This is the shaft of the servo motor that rolls a robot's forearm. It also drives the first gear.

z runs from the motor's mounting face into the motor.
- Driven wheel: 135 teeth, module 1.25, 20°, shift −0.4, at a nominal 92.5 mm, z = −35 to −21, in oil.
- Lip seal for 20 mm: z = −3 to 2.
- Front bearing, 20 x 42 x 12: z = 3 to 15. It locates the shaft.
- Rotor stack, 22 mm bore: z = 25 to 137.
- Rear bearing, 17 x 35 x 10: from z = 148.
- Brake hub, 15 mm bore: z = 167 to 185.
- Resolver rotor, 12 mm bore: z = 187 to 202.

The front bearing and the seal go on from the gear end, all else from the rear. Torque is 7 N m, 21 at peak, at up to 4,100 rpm. We build 1,000 motors of this kind a year.

The distance leaves 2 x 92.5 / 1.25 − 135 = 13 teeth. Their root is only 14 mm across, too thin for a bore and key, so pinion and shaft are one piece. With a shift of +0.4 the tip is 19.75 mm, just small enough for the 20 mm bearing to pass over. The seal's lip is narrower than its shaft, and the teeth would cut it, so the seal goes on over a greased sleeve, 0.2 mm thick, that covers them.

The teeth are 16 mm long, 1 mm more than the wheel at each end. A 13.5 mm neck behind them lets the hob run out. It is also the weakest place: at peak, 2.75 kN on the teeth x 24 mm, over 242 mm³, is 273 MPa, and a third of that at rated torque. This calls for 16MnCr5, turned, hobbed and case hardened. The hard skin serves teeth and seal track alike. All seats are ground, then the flanks.

The neck therefore meets the 20 mm seat at z = −4 in a radius of 2.5 mm, which the step has room for. The bending reverses at every turn, and a sharp corner would at least double it, to 550 MPa or more at peak, while this steel endures about 500. The shaft would crack there in time, and the brake behind it would no longer hold the forearm. With the radius, the peak is about 1.45 x 273 = 396 MPa.

A 26 mm collar parts front bearing and rotor. Behind it the seats step down from 22 to 17, 15 and 12 mm, so that each part slides freely to its own place.

The model, in build123d:

```python
"""Pinion shaft."""

import math
from functools import cache
from types import SimpleNamespace as Sizes
from build123d import *

TIGHT = 0.04  # goes on every shrink fit that has no figure of its own
SLIP = 0.03  # the play of a keyed hub, a bonded seat or a bearing that floats
FIRM = 0.012  # goes on a shaft under a bearing, and comes off the bore round it
BACKLASH = 0.1


def polar(radius, angle, centre=(0, 0)):
    return centre[0] + radius * math.cos(math.radians(angle)), centre[1] + radius * math.sin(math.radians(angle))


def ring(circle, count, phase=0.5):
    """Evenly spaced spots on a circle of that diameter; phase in pitches."""
    return [polar(circle / 2, 360 * (k + phase) / count) for k in range(count)]


def lengthened(sizes, name, extra, **rated):
    """A motor of the same laminations in a longer stack; all that lies behind them moves back."""
    m = Sizes(**sizes)
    moved = {"length": m.length + extra, "core": (m.core[0], m.core[1] + extra), "shield": tuple(z + extra for z in m.shield),
             "resolver_z": m.resolver_z + extra, "outlet_at": (m.outlet_at[0], m.outlet_at[1] + extra)}
    return Sizes(**sizes | moved | rated | {"name": name, "extra": extra})


SMALL = dict(
    name="Small", large=False, extra=0, grams=(1300, 580),
    side=96, length=150, flange=12, spigot=3, lid=6, pilot=(64, 3), cord=2, mount=ring(92, 4), mount_hole=6,
    ties=ring(110, 4), tie=4, tie_depth=11, bore=80, neck=82, stator=84, core=(25, 74), coil=77, winding=8, rotor=50,
    front=(20, 42, 12), circlip=(1.75, 4.1), groove=(44.5, 1.85), boss=(50, 6),
    rear=(17, 35, 10), seal=(20, 30, 5), collar=26, hub=22, shield=(85, 102), brake=(15, 68, 26), brake_screws=ring(58, 3),
    resolver=(12, 37, 15), resolver_z=124, end=(16, 35), key=(5, 5, 20), end_screw=(5, 13), socket=(22, 58, 22), plugs=((17, 17), (12, -19)),
    lead=(37, 6), outlet=14, outlet_at=(48, 132), dowel=(4, 10), hub_fit=0.025, shrink=0.12, brake_pilot=42, torque=(3.9, 12), amps=4, holds=12)
ROLL_MOTOR = lengthened(SMALL, "Roll motor", 63, torque=(7, 21), amps=6, grams=(2750, 1330))
SHOULDER_GAP = 4  # a shaft's shoulder stands this far out of the flange
ROLL_MODULES, ROLL_TEETH, ROLL_SHIFTS = (1.25, 2.5), (13, 135, 12, 93), (0.4, 0.5)  # motor pinion, lay wheel, lay pinion, roll wheel
FIRST_STAGE = (-35, -21)


def broken(profile, edge=0.5):
    """A turned profile (r, z) with its square outside corners chamfered."""
    area = sum(a[0] * b[1] - b[0] * a[1] for a, b in zip(profile, profile[1:] + profile[:1]))
    out = []
    for a, b, c in zip(profile[-1:] + profile[:-1], profile, profile[1:] + profile[:1]):
        u, v = Vector(*b) - Vector(*a), Vector(*c) - Vector(*b)
        if b[0] > 0 and u.cross(v).Z * area > 0 and abs(u.dot(v)) < 1e-6 and min(u.length, v.length) > 2 * edge:
            out += [tuple(Vector(*b) - u.normalized() * edge)[:2], tuple(Vector(*b) + v.normalized() * edge)[:2]]
        else:
            out.append(b)
    return out


def stepped(*steps):
    """One side of a turned profile from (diameter, from z, to z)."""
    return [(d / 2, z) for d, *ends in steps for z in ends]


def turned(profile, rounds=()):
    """A profile (r, z) revolved about z; rounds: (corner, radius)."""
    with BuildPart() as part:
        with BuildSketch(Plane.XZ) as section:
            with BuildLine():
                Polyline(*profile, close=True)
            make_face()
            for corner, radius in rounds:
                fillet(section.vertices().sort_by_distance((*profile[corner], 0))[0], radius)
        revolve(axis=Axis.Z)
    return part.part


def shaft(*steps, edge=0.5):
    """The section of a solid turned piece."""
    side = stepped(*steps)
    return broken([(0, side[0][1]), *side, (0, side[-1][1])], edge)


def prism(sketch, plane, low, high, taper=0):
    """A sketch raised from low to high over a face; with taper it narrows on the way."""
    with BuildPart() as part:
        extrude(plane.offset(low) * sketch.face(), high - low, dir=plane.z_dir, taper=taper)
    return part.part


@cache
def teeth(module, count, shift=0):
    """The outline of an involute spur gear of 20 degrees, with a tooth on +x."""
    pitch, pressure = module * count / 2, math.radians(20)
    base, root, tip = pitch * math.cos(pressure), pitch + module * (shift - 1.25), pitch + module * (shift + 1)

    def half_tooth(radius):
        slant = math.acos(min(1, base / radius))
        width = module * (math.pi / 2 + 2 * shift * math.tan(pressure)) - BACKLASH
        return math.degrees(width / 2 / pitch + math.tan(pressure) - pressure - math.tan(slant) + slant)

    radii = [root + (tip - root) * k / 5 for k in range(6)]
    edges = []
    for k in range(count):
        middle, step = 360 * k / count, 360 / count
        rising, falling = ([Vector(*polar(r, middle + side * half_tooth(r))) for r in radii] for side in (-1, 1))
        edges += [Edge.make_spline(rising), Edge.make_three_point_arc(rising[-1], polar(tip, middle), falling[-1]), Edge.make_spline(falling[::-1]),
                  Edge.make_three_point_arc(falling[0], polar(root, middle + step / 2), polar(root, middle + step - half_tooth(root)))]
    return Face(Wire(edges))


def tip_diameter(gear):
    return gear.module * (gear.count + 2 + 2 * gear.shift)


def toothing(module, count, low, high, shift=0):
    return Sizes(module=module, count=count, low=low, high=high, shift=shift)


def toothed(gear):
    """The step of a turned blank that the teeth are cut from."""
    return tip_diameter(gear), gear.low, gear.high


def hob(gear):
    """Cuts the tooth gaps out of the piece in hand."""
    with BuildSketch(Plane.XY.offset(gear.low), mode=Mode.PRIVATE) as gaps:
        Circle(tip_diameter(gear) / 2 + 1)
        add(teeth(gear.module, gear.count, gear.shift), mode=Mode.SUBTRACT)
    add(prism(gaps.sketch_local, Plane.XY, gear.low, gear.high), mode=Mode.SUBTRACT)


MOTOR_PINION = toothing(ROLL_MODULES[0], ROLL_TEETH[0], FIRST_STAGE[0] - 1, FIRST_STAGE[1] + 1, ROLL_SHIFTS[0])


def shaft_steps(m):
    """From the shoulder to the tail: seal and bearing, collar, rotor, bearing, brake, resolver."""
    top, rear = m.flange + m.spigot, m.shield[0] + m.rear[2] + 1
    return ((m.front[0] + FIRM, -SHOULDER_GAP, top), (m.collar, top, m.core[0]), (m.hub + TIGHT, m.core[0], m.shield[0]), (m.rear[0] + FIRM, m.shield[0], rear),
            (m.brake[0] + m.hub_fit, rear, m.resolver_z), (m.resolver[0] - SLIP, m.resolver_z, m.resolver_z + m.resolver[2]))


PINION_NECK = 13.5  # the hob runs out here
NECK_ROUND = 2.5  # where the neck meets the seal's seat; a sharp corner would crack there
PINION_SHAFT_SECTION = shaft(toothed(MOTOR_PINION), (PINION_NECK, MOTOR_PINION.high, -SHOULDER_GAP), *shaft_steps(ROLL_MOTOR))

with BuildPart() as rotor:
    add(turned(PINION_SHAFT_SECTION, [(6, NECK_ROUND)]))
    hob(MOTOR_PINION)

result = rotor.part
```
